Between strokes a drawing toy lifts its pen by tilting a deck. This part sits under the deck, on the shaft of a stepper that stands on top, and pushes against a fixed post. Depths are measured down from the motor's mounting face.

- Shaft: 5 mm across, 10 mm long, with two flats 3 mm apart on the last 6 mm. It should take no thrust.
- The deck's underside is at 2.0 mm.
- Fixed ABS post: round end 3.2 mm across, 7.5 mm from the shaft's axis. It presses up with about 2 N.
- Pen down: contact at 11.3 mm. Pen up: 3.3 mm deeper, after a turn of 54 degrees. Both ends need a level rest.
- The motor gives 30 mN m.
- A switch lever, on the same side of the shaft as the post, 10.7 mm from the axis and about 8 mm deep, must be pressed in 2.8 mm at pen up only.
- One per toy, 100,000 toys a year.

A face cam turns the 54 degrees directly into height. Two level lands, at 11.3 and 14.6 mm, are joined by a ramp of 33 degrees. With a friction of 0.2 the ramp takes 2 N x 7.5 mm x tan 44° = 14 mN m. The rim, which rubs on the ABS deck under the same 2 N, takes 2 N x 0.2 x 9.2 mm = 4 mN m more. That makes 18 mN m, about 60% of what the motor gives. The high land starts 5 degrees before the end of the turn, so a small error in angle does not change the pen's height.

Acetal slides well on the ABS post without grease. The cam is injection moulded as a 20 mm cup with a 1.5 mm skin under the track, so it cools evenly.

Its bore is 0.05 mm tight on the shaft. It is pressed on until the rim is at the deck's underside, which then takes the thrust. A lobe reaches 13.5 mm from the axis and presses the switch by 2.8 mm at pen up; the plain rim at 10 mm misses the lever.

CAD program (FreeCAD, mm):

```python
"""Lift cam. A face cam: a low land, a ramp and a high land, and a lobe for the zero switch. Its origin is on the motor's face, and z runs down along the shaft; at pen down the post is at -y.
It is pressed on until its rim meets the deck, so that its own height sets the pen's, and the shaft takes no thrust."""

import math
import FreeCAD as App
import Part
from FreeCAD import Vector

draft = 0.5
wall = 2
lead_in = 0.4
arm_gap = 0.05
nose_h = 1.5
shaft_d = 5
shaft_l = 10
flats = 3
flats_l = 6
hub_gap = 0.6
shaft_spare = 0.5
cam_d = 20
cam_low = 11.3
cam_track = 7.5
cam_rise = 3.3
cam_turn = 54
lobe_reach = 13.5
lobe_d = 5
slope = math.tan(math.radians(draft))


def cone(at, d, root, tip, lean=slope):
    """d across at the height tip, and growing toward the height root."""
    h = abs(tip - root)
    return Part.makeCone(d / 2 + h * lean, d / 2, h, Vector(at.x, at.y, root), Vector(0, 0, tip - root))


def flatted_bore(face, mouth, play):
    """The seat of the shaft of a stepper whose face is at that height: 5 across, with flats 3 apart that carry the torque.
    A negative play is a press fit, which has no draft."""
    flats_from = face + shaft_l - flats_l + shaft_spare
    across = flats + play
    seat = Part.makeCylinder((shaft_d + play) / 2, flats_l, Vector(0, 0, flats_from))
    seat = seat.common(Part.makeBox(2 * shaft_d, across, flats_l, Vector(-shaft_d, -across / 2, flats_from)))
    return [
        seat,
        *bearing(Vector(0, 0, 0), shaft_d + 0.3, mouth, flats_from),
        cone(Vector(0, 0, 0), flats, flats_from, flats_from + lead_in, lean=1),
    ]


def bearing(at, d, mouth, end):
    """A bore with the draft of what goes into it: d across at its end, and a lead-in at its mouth."""
    return [cone(at, d, mouth, end), cone(at, d, mouth, mouth + math.copysign(lead_in, end - mouth), lean=1)]


rim, skin = wall + arm_gap, 1.5
ramp_from, ramp_to = 0.5, cam_track * math.sin(math.radians(cam_turn - 5))
centre = Vector(0, 0, 0)
lobe = App.Rotation(Vector(0, 0, 1), -cam_turn).multVec(Vector(0, lobe_d / 2 - lobe_reach, 0))

profile = [
    (cam_d, cam_low),
    (cam_d, cam_low + 2 * cam_rise),
    (-ramp_to, cam_low + 2 * cam_rise),
    (-ramp_to, cam_low + cam_rise),
    (-ramp_from, cam_low),
]
points = [Vector(x, -cam_d, z) for x, z in profile]
ramp = Part.Face(Part.makePolygon(points + points[:1])).extrude(Vector(0, 2 * cam_d, 0))

core = cone(centre, cam_d - 3.2, rim, cam_low + cam_rise - skin)
core = core.fuse(cone(lobe, lobe_d - 2.4, rim, cam_low + cam_rise - skin)).removeSplitter()
core = core.cut(ramp.translated(Vector(0, 0, -skin)))

cam = cone(centre, cam_d - 0.2, rim, cam_low + cam_rise)
cam = cam.fuse(cone(lobe, lobe_d, rim, cam_low + cam_rise)).removeSplitter()
cam = cam.cut(core)
cam = cam.fuse(cone(centre, shaft_d + 2.8, cam_low + cam_rise, nose_h + hub_gap)).removeSplitter()
cam = cam.cut(ramp)
for tool in flatted_bore(0, nose_h + hub_gap, -0.05):
    cam = cam.cut(tool)

result = cam.removeSplitter()
Part.show(result)
```
